This plate closes the bottom of a gripper's air cylinder and stops the piston at the end of its closing stroke, against air at up to 8 bar, or 769 N. From the centre of the face that bears on the housing, Z into the bore: the bore is an oval of 30 x 38.5, the plate lies in a channel 43 wide and 3.5 deep across a 42 wide body, and M3 threads wait at 33 x 26. The piston's 23 mm hub must stop at Z 2.5, when its rim is at Z 4.5 and its 9.5 mm screw head reaches down to Z -1.25; round switches slide into pairs of 4.2 mm grooves centred at X ±18.8, Y ±3.5, which must stay open from below. The robot's flange is at Z -3.5, and the maker needs 1,000 plates a year.

The plate has to seal an oval, so I give it an oval spigot and mill both from one piece of 6061-T6, then anodise it.

The spigot is 29.9 x 38.4 mm and 4 mm high, which leaves 0.5 mm under the piston's rim for air. Its groove squeezes a 1.5 mm O-ring to 1.15 mm. A 24 mm recess, 1.5 mm deep, puts the stop at Z 2.5. An 11 mm well goes on to Z -1.6, 0.35 mm clear of the screw head, with 1.4 mm of floor left.

The flange is 3 mm thick, so it stays 0.5 mm off the robot and takes the 1.66 mm deep countersinks. Four M3 screws share 769 N, or 192 N each. Notches 12 mm long and 4.6 mm deep in both sides keep the switch grooves open.

The part in build123d (millimetres):

```python
"""Base plate. Z = 0 is the face that bears on the housing."""

from build123d import *

EDGE = 0.3  # edge break and lead-in
SEAT_EDGE = 0.2  # edge break round the face that bears on the housing
WIDTH = 42
CORNER = 0.4
CHANNEL_L = 43
BORE_W, BORE_L = 30, 38.5
O_GROOVE_W = 2
O_GLAND = 1.15
CLEAR_M3, SINK_M3 = 3.4, 6.72  # ISO 10642
PLATE_T, PLATE_GAP = 3, 0.1
PLATE_NOTCH_L, PLATE_NOTCH_DEPTH, PLATE_NOTCH_R = 12, 4.6, 2.2
SPIGOT_H, SPIGOT_PLAY = 4, 0.1
RECESS_D, RECESS_DEPTH = 24, 1.5  # its floor stops the piston's hub
WELL_D, WELL_DEPTH = 11, 5.6  # room for the piston screw's head
PLATE_SCREW_X = 33
PLATE_SCREW_Y = 26
HANGING = (Align.CENTER, Align.CENTER, Align.MAX)


def grid(dx, dy):
    """The corners of a centred rectangle, in order round it."""
    return [(sx * dx / 2, sy * dy / 2) for sx, sy in ((-1, -1), (1, -1), (1, 1), (-1, 1))]


PLATE_SCREWS = grid(PLATE_SCREW_X, PLATE_SCREW_Y)


def mouths(points, outward):
    """Places for holes or screws in a face that looks outward."""
    return [Plane(point, z_dir=outward).location for point in points]


def oval(less=0):
    """The bore's outline, smaller across by less."""
    with BuildSketch(mode=Mode.PRIVATE) as outline:
        SlotOverall(BORE_L - less, BORE_W - less, rotation=90)
    return outline.sketch


with BuildPart() as plate:
    with BuildSketch() as outline:
        Rectangle(WIDTH, CHANNEL_L - 2 * PLATE_GAP)
        chamfer(outline.vertices(), CORNER)
        with GridLocations(WIDTH, 0, 2, 1):
            RectangleRounded(2 * PLATE_NOTCH_DEPTH, PLATE_NOTCH_L, PLATE_NOTCH_R, mode=Mode.SUBTRACT)
    extrude(amount=-PLATE_T)
    chamfer(plate.edges().group_by(Axis.Z)[-1], SEAT_EDGE)
    extrude(oval(SPIGOT_PLAY), amount=SPIGOT_H)
    chamfer(plate.edges().group_by(Axis.Z)[-1], EDGE)
    extrude(Pos(0, 0, SPIGOT_H / 2) * (oval() - oval(2 * O_GLAND)), amount=O_GROOVE_W / 2, both=True, mode=Mode.SUBTRACT)
    with Locations((0, 0, SPIGOT_H)):
        Cylinder(RECESS_D / 2, RECESS_DEPTH, align=HANGING, mode=Mode.SUBTRACT)
        Cylinder(WELL_D / 2, WELL_DEPTH, align=HANGING, mode=Mode.SUBTRACT)
    with Locations(*mouths([(x, y, -PLATE_T) for x, y in PLATE_SCREWS], (0, 0, -1))):
        CounterSinkHole(CLEAR_M3 / 2, SINK_M3 / 2, counter_sink_angle=90)

result = plate.part
```
